- Two of these pieces close on each other to make the front wheel of a toy tricycle, which turns its pedal crank.
- Datum: wheel axis and joint plane. The axis is 17.5 mm above the floor.
- The crank is 2 mm steel wire and is already bent. It lies on the axis out to 9.5 mm each side, then steps 5 mm aside to pins that end at 21.5 mm. The pins are 180° apart.
- In the middle the wire makes a V, 2.4 mm off the axis and 4.8 mm long before its corners are rounded, square to the pins' offset.
- The fork's inner faces are 5.8 mm from the joint plane and locate the wheel sideways.
- Loads: up to 0.6 N on the wheel, 3.2 N mm from wheel to crank.
- Assembly by hand press, without glue or screws.
- 60,000 a year.

The wheel has to get past a bent crank. Each half has a slot 2.2 mm wide, from the axis out to the pin's offset, so it slides over pin and bend to the middle. A tongue on the opposite side, 0.08 mm wider than that slot, fills the other half's slot and holds the pair by friction. It ends flush with the outer face.

One tool makes both halves, because each has one slot and one tongue. A pocket at the joint takes the wire's V. It keys the wheel to the crank and stops it sliding along.

The half is moulded in polypropylene, hollow, with a side wall of about 2 mm. The side domes out to a hub face at 5.6 mm, which leaves 0.2 mm to the fork. The 28 tread grooves start 0.6 mm from the joint, and their angle staggers them between the two halves.

The model, in CadQuery:

```python
"""Front wheel half. Two of them are pressed together over the finished crank, with their lugs staggered."""

import cadquery as cq

WIRE = 2
PRESS_BORE = WIRE - 0.05
FRONT_D, FRONT_W, FRONT_RIBS = 35, 7, 28
TREAD, TYRE_SHOULDER, MIDDLE_RIB = 0.8, 2.4, 1.2
FRONT_RING = 13
FRONT_DOME, FRONT_HUB_Y = 1.5, 5.6
WHEEL_WALL, WHEEL_HUB, WHEEL_FILLET = 2, 5, 0.5
THROW = 5
KINK = 2.4  # a V in the middle of the crank, as high as half its length, which keys and locates the wheel
WHEEL_SLOT, TONGUE_GRIP, SLOT_WALL, SLOT_DRAFT = WIRE + 0.2, 0.08, 1.4, 0.6  # each half passes its crank by a slot, which the other's tongue fills


def tread_groove(radius, width, start):
    """One groove, from start beside the middle plane out over the shoulder."""
    sections = []
    for z, floor, wide in ((start, TREAD, 0.7), (width / 2 - 1.3, TREAD + 0.25, 0.8), (width / 2 + 0.1, TREAD + 1.9, 0.9)):
        points = [(radius - floor, -wide / 2, z), (radius + 1, -wide / 2 - 0.75, z), (radius + 1, wide / 2 + 0.75, z), (radius - floor, wide / 2, z)]
        sections.append(cq.Wire.makePolygon([cq.Vector(*p) for p in points], close=True))
    return cq.Solid.makeLoft(sections, True)


DOME = [(FRONT_RING - 0.6, FRONT_W / 2), ((FRONT_RING + WHEEL_HUB / 2) / 2, FRONT_W / 2 + 0.65 * FRONT_DOME), (WHEEL_HUB / 2, FRONT_W / 2 + FRONT_DOME)]


def front_wheel_form():
    """One half of the front wheel, solid and without tread."""
    r, side = FRONT_D / 2, FRONT_W / 2
    return (
        cq.Workplane("XZ")
        .moveTo(r, 0)
        .threePointArc((r - 0.55, side - TYRE_SHOULDER / 2), (r - TYRE_SHOULDER, side))
        .lineTo(FRONT_RING + 0.6, side)
        .threePointArc((FRONT_RING, side - 0.45), DOME[0])
        .threePointArc(DOME[1], DOME[2])
        .lineTo(WHEEL_HUB / 2 - 0.3, FRONT_HUB_Y)
        .lineTo(0, FRONT_HUB_Y)
        .lineTo(0, 0)
        .close()
        .revolve(360, (0, 0), (0, 1))
    )


def wheel_slot(width, way):
    """From the axle to past the crank pin, along x."""
    return cq.Workplane("XY").center(way * THROW / 2, 0).slot2D(THROW + width, width)


r, side, bore = FRONT_D / 2, FRONT_W / 2, PRESS_BORE / 2
whole = front_wheel_form()
core = [(r - TYRE_SHOULDER - 0.4, side - WHEEL_WALL), *((x, z - WHEEL_WALL) for x, z in DOME)]
hollow = (
    cq.Workplane("XZ")
    .moveTo(0, 0)
    .lineTo(r - TYRE_SHOULDER, 0)
    .lineTo(*core[0])
    .lineTo(*core[1])
    .threePointArc(core[2], core[3])
    .lineTo(0, core[3][1])
    .close()
    .revolve(360, (0, 0), (0, 1))
    .edges("%CIRCLE")
    .filter(lambda e: abs(e.radius() - core[0][0]) < 0.01)
    .fillet(WHEEL_FILLET)
)
kink_width = WHEEL_SLOT + 2 * SLOT_WALL + 0.2
round_kink = cq.Workplane("XY").center(0, KINK / 3).slot2D(2 * KINK / 3 + kink_width, kink_width, 90)
for wall in (round_kink, wheel_slot(WHEEL_SLOT + 2 * SLOT_WALL, -1), wheel_slot(WHEEL_SLOT + TONGUE_GRIP, 1)):  # the last is the tongue's root
    hollow = hollow.cut(wall.extrude(side, taper=-1))

tongue = (  # it ends flush with the other half's face
    wheel_slot(WHEEL_SLOT + TONGUE_GRIP, 1)
    .extrude(FRONT_HUB_Y, taper=SLOT_DRAFT)
    .intersect(whole)
    .cut(cq.Workplane("XY", origin=(-WIRE, 0, 0)).box(1.5 * WIRE, 2 * WIRE, FRONT_W, centered=(False, True, False)))
    .mirror("XY")
)

groove = tread_groove(r, FRONT_W, MIDDLE_RIB / 2)
grooves = cq.Workplane("XY").polarArray(0, 90 / FRONT_RIBS, 360, FRONT_RIBS).eachpoint(lambda place: groove.moved(place))
crank_slot = (
    cq.Workplane("XY")
    .moveTo(-bore / 2, WHEEL_SLOT / 2)
    .lineTo(-THROW, WHEEL_SLOT / 2)
    .threePointArc((-THROW - WHEEL_SLOT / 2, 0), (-THROW, -WHEEL_SLOT / 2))
    .lineTo(-bore / 2, -WHEEL_SLOT / 2)
    .close()
    .extrude(FRONT_HUB_Y, taper=SLOT_DRAFT)
)
kink_pocket = (  # pocket for the kink
    cq.Workplane("YZ")
    .polyline([(0, 0), (KINK + 0.3, 0), (KINK + 0.3, KINK / 2), (0, 1.5 * KINK + 0.3)])
    .close()
    .extrude(bore, both=True)
)
wheel = (
    whole.cut(hollow)
    .cut(grooves)
    .cut(crank_slot)
    .cut(cq.Workplane("XY").circle(bore).extrude(FRONT_HUB_Y))
    .cut(kink_pocket)
    .union(tongue)
)

result = wheel
```
